- Job: the middle floor of a round indoor robot. It ties the running gear's columns together and carries electronics and upper frame.
- Datum: body axis, x toward the rear; underside 210 mm above the floor.
- Below: M6 pillars at (±132, ±146) and guide rods at (±36, ±135). Rubber springs at (0, ±135) have M6 studs, set for height by turning; each pushes up with 960 N at most, at 60 N/mm and 16 mm of squeeze.
- Above: posts at (-55, ±110) and (120, ±110), M5 from below; lidar at (-178, ±20), M3 from below; 60 mm fan at (-20, 0), M4 on a 50 mm square; circuit boards, M3 at x = 23 and 137, y = ±11 and ±89; brackets, M4 at (0, ±175) and (0, ±193).
- Skirt: six M4 on radius 215, from 0 degrees; its wall begins at radius 224.
- Cables: 30 mm grommets at (172, ±50) and (-135, ±70); a lamp lead at the rim, at 30 degrees.
- 2,000 yearly.

Nearly everything here is a hole in one plane, so a flat laser-cut plate does the job, with a jig for drilling and tapping. I take 5 mm 6061-T6.

The hardest load is a rubber spring's 960 N midway between two guide rods 72 mm apart: 960 x 72 / 4 = 17.3 N m. A strip 60 mm wide, less the 6 mm hole, has 54 x 25 / 6 = 225 mm3, so the stress is 77 MPa, under a third of the alloy's yield strength of 240 MPa.

The plate's radius is 223 mm, 1 mm inside the skirt's wall, and leaves 8 mm outside the skirt screws' centres. Five millimetres also hold M3, M4 and M6 threads, so boards, fan, brackets and skirt need no nuts. The springs' studs screw into the plate, which sets their height. Pillars, rods, posts and lidar get clearance holes.

The fan blows through a 57 mm hole. A slot 12 mm wide, open at the rim, takes the lamp's lead.

The model, in CadQuery:

```python
"""Deck."""

import math
import cadquery as cq

SKIRT_SCREW_R = 215
SLOT_SEAT_X = -20
PLATE_T = 5
DECK_R = 223
PILLARS = [(x, y) for x in (-132, 132) for y in (-146, 146)]
LOWER_POSTS = [(x, y) for x in (-55, 120) for y in (-110, 110)]
SLOT_BRACKET_Y, SLOT_BRACKET_HOLES = 184, [(20, -9), (20, 9)]
GUIDE_X = 36
GUIDE_Y = 135
GUIDES = [(x, y) for y in (-GUIDE_Y, GUIDE_Y) for x in (-GUIDE_X, GUIDE_X)]
BOARD_L = 124
BOARD_W = 88
BOARD_HOLES = [(x * (BOARD_L / 2 - 5), y * (BOARD_W / 2 - 5)) for x in (-1, 1) for y in (-1, 1)]
POWER_AT, CONTROL_AT = (80, -50), (80, 50)
LIDAR_X, LIDAR_HOLES = -178, [(0, -20), (0, 20)]
FAN_X = -20
DECK_WAYS = [(172, -50), (172, 50), (-135, -70), (-135, 70)]
FAN_P = 50  # pitch of the four screw holes
FAN_BORE = 57  # air duct's inner diameter
GROMMET_HOLE = 30  # hole in the panel
SIDES = (-1, 1)


def polar(r, degrees):
    return r * math.cos(math.radians(degrees)), r * math.sin(math.radians(degrees))


def shifted(points, by):
    return [(x + by[0], y + by[1]) for x, y in points]


SKIRT_SCREWS = [polar(SKIRT_SCREW_R, a) for a in range(0, 360, 60)]

LED_LEAD_ANGLE = 30  # the lamp's lead comes in through a slot here
BUMP_STOPS = [(0, s * GUIDE_Y) for s in SIDES]
BOARD_SCREWS = shifted(BOARD_HOLES, POWER_AT) + shifted(BOARD_HOLES, CONTROL_AT)
FAN_SCREWS = [(FAN_X + a * FAN_P / 2, b * FAN_P / 2) for a in SIDES for b in SIDES]
LIDAR_SCREWS = shifted(LIDAR_HOLES, (LIDAR_X, 0))
SLOT_BRACKET_SCREWS = [p for s in SIDES for p in shifted(SLOT_BRACKET_HOLES, (SLOT_SEAT_X, s * SLOT_BRACKET_Y))]

plate = (
    cq.Workplane("XY")
    .circle(DECK_R)
    .extrude(PLATE_T)
    .pushPoints([polar(DECK_R, LED_LEAD_ANGLE)])
    .slot2D(70, 12, LED_LEAD_ANGLE)
    .cutBlind(PLATE_T)
)

result = (
    plate.faces(">Z")
    .workplane(origin=(0, 0, 0))
    .pushPoints([(FAN_X, 0)])
    .hole(FAN_BORE)
    .pushPoints(DECK_WAYS)
    .hole(GROMMET_HOLE)
    .pushPoints(PILLARS + GUIDES)
    .hole(6.6)
    .pushPoints(LOWER_POSTS)
    .hole(5.5)
    .pushPoints(LIDAR_SCREWS)
    .hole(3.4)
    .pushPoints(BUMP_STOPS)
    .hole(6)
    .pushPoints(SKIRT_SCREWS + FAN_SCREWS + SLOT_BRACKET_SCREWS)
    .hole(4)
    .pushPoints(BOARD_SCREWS)
    .hole(3)
)
```
